We need the top cover of an outdoor robot's hull. It keeps rain off the electronics, carries 30 kg near the middle, and comes off for every battery service.

Datum: top of the squeezed gasket on the level part, y from the hull's middle toward the tail. The gasket surface is 320 mm wide. It is level behind y = -17, falls 6.9° toward the nose ahead of that, and turns down at 45° about 9 mm before the end faces at y = ±250. Two cross members touch the lid at y = -97 and 45.

M4 screws enter the side walls at x = ±155, y = -122 and 104, and each 45° face at x = 0 and ±155, 4.5 mm up it. A sensor plate sits on top with M3 screws on 100 x 70 mm round y = 107. A receiver crown of 46 mm comes through at y = 117, its tray hung from M3 screws on 78 x 20 mm round the same point. A foam ring between the receiver's shoulder and the lid's underside seals the crown's opening, and a 1 mm nylon washer between lid and sensor plate seals each M3 screw. 100 a year.

One piece covers the whole top, because a joint at the ridge would be a seam to seal. It is 2 mm 5052, which folds well; the two cross members carry the payload, so the sheet needn't span the hull alone.

The blank is laser cut with all its holes, rolled to a 400 mm radius at the ridge, and folded down to 45° at both ends with 2 mm inside radius. The folded edges are drip edges: their upper face runs on 3.5 mm down the slope past the end faces, so that the lower corner, where water drops off, stands 1 mm past them. With 1.5 mm only the upper corner would stand past, and the lower one would end 0.35 mm short.

Ten 4.5 mm holes take the M4 screws. The receiver's hole is 47 mm, half a millimetre clear all round. The sensor plate's four corner screws go into press nuts in 4.2 mm holes, since 2 mm of aluminium holds only four M3 threads. The tray's four screws pass straight through in 3.4 mm holes. Powder coating protects it outdoors.

CAD program (CadQuery, mm):

```python
"""Lid. z = 0 is the ground; the brief's datum, the top of the squeezed gasket, lies at z = 231."""

import math
import cadquery as cq

HULL_W = 320
HULL_L = 500
DECK_Z = 233
NOSE_Z = 197
BEVEL = 9  # the 45 degree edges at nose and tail
RIDGE_Y = -17
RIDGE_R = 400
SHEET = 2
BEND_R = 2
LIP = 3.5  # how far the lid's upper face runs on past the end faces, along the bevel; its lower corner, which drips, stands 1 past them
BEVEL_SCREW = 4.5  # where its screws stand, along the bevel
END_Y = HULL_L / 2
LID_SLOPE = math.atan2(DECK_Z - NOSE_Z - BEVEL, RIDGE_Y + END_Y - BEVEL)
LID_SCREW_YS = (-122, 104)
WALL_T = 10
EDGE_X = HULL_W / 2 - WALL_T / 2
PLATE_Y = 107
PLATE_HOLES = (100, 70)
SKY_Y = 117
HANGER_HOLES = (78, 20)
CROWN_D = 46  # the receiver's top, which passes the lid
CLEAR = {3: 3.4, 4: 4.5, 5: 5.5, 6: 6.6}
CLINCH = {3: (4.2, 6.3, 1.5), 4: (5.4, 7.9, 2)}  # hole, body and height
SIDES = (-1, 1)


def grid(width, depth, x=0, y=0):
    return [(x + i * width / 2, y + j * depth / 2) for i in SIDES for j in SIDES]


def face_z(end):
    """Where an upper bevel meets the end face. End -1 is the nose and 1 the tail."""
    return NOSE_Z if end < 0 else DECK_Z - BEVEL


def bevel(end, along):
    """(y, z) along a bevel from the end face."""
    return end * (END_Y - along / math.sqrt(2)), face_z(end) + along / math.sqrt(2)


def on_bevel(x, end):
    return cq.Plane(origin=(x, *bevel(end, BEVEL_SCREW)), xDir=(1, 0, 0), normal=(0, end, 1))


def on_lid(x, y):
    slope = LID_SLOPE if y < RIDGE_Y else 0
    return cq.Plane(
        origin=(x, y, DECK_Z - (RIDGE_Y - y) * math.tan(slope)),
        xDir=(1, 0, 0),
        normal=(0, -math.sin(slope), math.cos(slope)),
    )


def inset(path, depth):
    """The path moved to its right by the depth."""
    ways = [(cq.Vector(*b) - cq.Vector(*a)).normalized() for a, b in zip(path, path[1:])]
    normals = [cq.Vector(way.y, -way.x) for way in ways]
    points = [cq.Vector(*path[0]) + normals[0] * depth]
    for corner, n0, n1 in zip(path[1:], normals, normals[1:]):
        points.append(cq.Vector(*corner) + (n0 + n1) * (depth / (1 + n0.dot(n1))))
    points.append(cq.Vector(*path[-1]) + normals[-1] * depth)
    return [(p.x, p.y) for p in points]


def bent_sheet(path, thickness, radii, width):
    """A bent sheet: the path is its section's outer face, the radii are those inside its bends."""
    inner = inset(path, thickness)
    sheet = cq.Workplane("YZ").polyline([*path, *inner[::-1]]).close().extrude(width / 2, both=True)
    bends = [(point, r + thickness) for point, r in zip(path[1:-1], radii)]
    bends += list(zip(inner[1:-1], radii))
    for (y, z), radius in bends:
        sheet = sheet.edges(cq.selectors.NearestToPointSelector((0, y, z))).fillet(radius)
    return sheet


def bore(body, places, diameter, depth):
    """Flat-bottomed holes down from each place."""
    for place in places:
        body = body.cut(cq.Workplane(place).circle(diameter / 2).extrude(-depth))
    return body


TOP_SKIN = [(-END_Y + BEVEL, NOSE_Z + BEVEL), (RIDGE_Y, DECK_Z), (END_Y - BEVEL, DECK_Z)]
PLATE_SCREWS = grid(*PLATE_HOLES, 0, PLATE_Y)
HANGERS = grid(*HANGER_HOLES, 0, SKY_Y)


def bevel_screws(ends, xs):
    return [on_bevel(x, end) for end in ends for x in xs]


def lid_screws():
    return [on_lid(side * EDGE_X, y) for side in SIDES for y in LID_SCREW_YS]


lid = bent_sheet([bevel(-1, -LIP), *TOP_SKIN, bevel(1, -LIP)], SHEET, [BEND_R, RIDGE_R - SHEET, BEND_R], HULL_W)
lid = bore(lid, bevel_screws(SIDES, (-EDGE_X, 0, EDGE_X)) + lid_screws(), CLEAR[4], SHEET)
lid = bore(lid, [on_lid(0, SKY_Y)], CROWN_D + 1, SHEET)
lid = bore(lid, [on_lid(*at) for at in HANGERS], CLEAR[3], SHEET)
lid = bore(lid, [on_lid(*at) for at in PLATE_SCREWS], CLINCH[3][0], SHEET)

result = lid
```
